Four posts hold a rover's parcel deck above its electronics, and they are also what holds the whole body down on the chassis. Eight are needed a year.

- The deck's underside is 45 mm above the floor that the post stands on.
- Below, an M4 screw comes up through 16 mm of plywood and stands 8.2 mm into the post.
- Above, an M4 screw comes down through a 6 mm plywood deck and stands 6 mm into it. Threadlocker holds it there, and at service the post lifts off with the deck.
- The lower screws are undone at each service.
- Worst load: the rover is lifted by its body. Allow for its whole laden weight, 102 N, on two posts: 51 N each, in tension.
- When the rover stands, the posts carry a 30 N parcel.
- Around each post's axis, a 20 mm circle is free of boards and plugs.

This is a short column that must also take a screw at each end, the lower one again and again. It has no flats for a spanner, so it is the threadlocker that keeps the post from turning off its upper screw when the lower one is undone. I make it from 10 mm round 6061-T6 bar, cut to 45 mm and tapped M4 at both ends. The bar is used at its bought diameter, so only the ends need work.

Each thread is 12 mm deep, more than the 8.2 mm that the longer screw needs. The tap drill runs 3 mm further, which still leaves 15 mm of solid metal in the middle.

Strength is no issue: around a 4 mm thread the section is 66 mm², so 51 N gives under 1 MPa. The diameter matters more for the plywood, because the end face spreads the screw's clamping force around the 4.5 mm hole. A 0.3 mm chamfer takes off the sharp edges.

The model, in CadQuery:

```python
"""Deck spacer."""

import cadquery as cq

TAP_DRILL = {3: 2.5, 4: 3.3}
TAP_RUN = 3  # drilled beyond the thread
SPACER_D, SPACER_H, SPACER_THREAD, POST_EDGE = 10, 45, 12, 0.3
length = SPACER_H

part = (
    cq.Workplane("XY")
    .circle(SPACER_D / 2)
    .extrude(length)
    .edges("%CIRCLE")
    .chamfer(POST_EDGE)
)
for end in (">Z", "<Z"):
    part = (
        part.faces(end)
        .workplane(origin=(0, 0, 0))
        .hole(4, SPACER_THREAD)
        .faces(end)
        .workplane(origin=(0, 0, 0))
        .hole(TAP_DRILL[4], SPACER_THREAD + TAP_RUN)
    )

result = part
```
